A helicopter simulator's pilot steers with a stick between his knees. This is the bar between the pivoting socket and the hand grip.

- Datum: the pivot axis, with the stick upright.
- Socket: 25.1 mm bore, 60 mm deep, mouth 190 mm above the axis. A 6 mm spring pin crosses it from side to side, 25 mm below the mouth.
- Grip: bought, glued over a straight 25 mm end, 110 mm deep. The bar must end 620 mm above the axis and 110 mm aft of the socket's centre line, pointing straight up. The grip's top is 30 mm higher.
- The pilot may push with 250 N in any level direction, and there must be no looseness.
- It swings 12° each way.
- Demand is 24 a year.

Socket and grip both take 25 mm, so a bent tube of that size needs no end fittings. The wall is settled by the push at the top of the grip: 250 N × 460 mm = 115 N·m at the socket's mouth. A 3 mm wall gives 1,022 mm³ of section modulus and 113 MPa, about a third of the yield strength of S355.

The 110 mm step aft is made by two equal bends of 75 mm radius, with their corners 310 and 480 mm above the axis. The upper bend ends early enough to leave 118 mm of straight tube, and the grip needs 110.

The foot stops 2 mm above the socket's floor, so the pin alone sets the height. A sideways push twists the stick with 27.5 N·m, which the pin takes as 1.1 kN at each wall. Its hole is drilled in a jig after bending, square to the step.

The foot has 0.1 mm of play in the bore. Set dry, it would rock on the pin and let the grip's top move 1.5 mm fore and aft, where no looseness is allowed. So the lowest 58 mm is left unpainted and set in the socket with a retaining compound that fills this gap, and pinned before it cures. The socket's designer is asked to leave the bore bare too. Once cured, the two come apart only with heat.

CAD program (FreeCAD, mm):

```python
"""Cyclic stick."""

import FreeCAD as App
import Part
from FreeCAD import Vector
from math import cos, tan

Y = Vector(0, 1, 0)

STICK_PIN_D = 6
STICK_D = 25
SOCKET_TOP = 190
SOCKET_DEPTH = 60
SOCKET_PIN = 25
STICK_FOOT = Vector(0, 0, SOCKET_TOP - SOCKET_DEPTH + 2)  # unpainted up to the socket's mouth, and set in retaining compound
STICK_WALL = 3
BEND_RADIUS = 75
CYCLIC_STICK = [STICK_FOOT, Vector(0, 0, 310), Vector(110, 0, 480), Vector(110, 0, 620)]


def bent_path(points, radius):
    """Joins the points with straight lines and rounds the corners."""
    edges = []
    start = points[0]
    for before, corner, after in zip(points, points[1:], points[2:]):
        along_in = (corner - before).normalize()
        along_out = (after - corner).normalize()
        half = along_in.getAngle(along_out) / 2
        setback = radius * tan(half)
        bend_start = corner - along_in * setback
        bend_end = corner + along_out * setback
        inward = (along_out - along_in).normalize()
        bend_middle = corner + inward * (radius / cos(half) - radius)
        edges.append(Part.LineSegment(start, bend_start).toShape())
        edges.append(Part.Arc(bend_start, bend_middle, bend_end).toShape())
        start = bend_end
    edges.append(Part.LineSegment(start, points[-1]).toShape())
    return Part.Wire(edges)


def sweep_bent(points, radius, d, wall):
    """Sweeps a bent tube."""
    path = bent_path(points, radius)
    along = points[1] - points[0]
    outside = Part.Wire(Part.makeCircle(d / 2, points[0], along))
    inside = Part.Wire(Part.makeCircle(d / 2 - wall, points[0], along))
    return path.makePipeShell([outside], True, False).cut(path.makePipeShell([inside], True, False))


stick = sweep_bent(CYCLIC_STICK, BEND_RADIUS, STICK_D, STICK_WALL)

# the pin's hole goes through both walls
stick_pin = Part.makeCylinder(STICK_PIN_D / 2, STICK_D + 2, Vector(0, -STICK_D / 2 - 1, SOCKET_TOP - SOCKET_PIN), Y)

result = stick.cut(stick_pin)
Part.show(result)
```
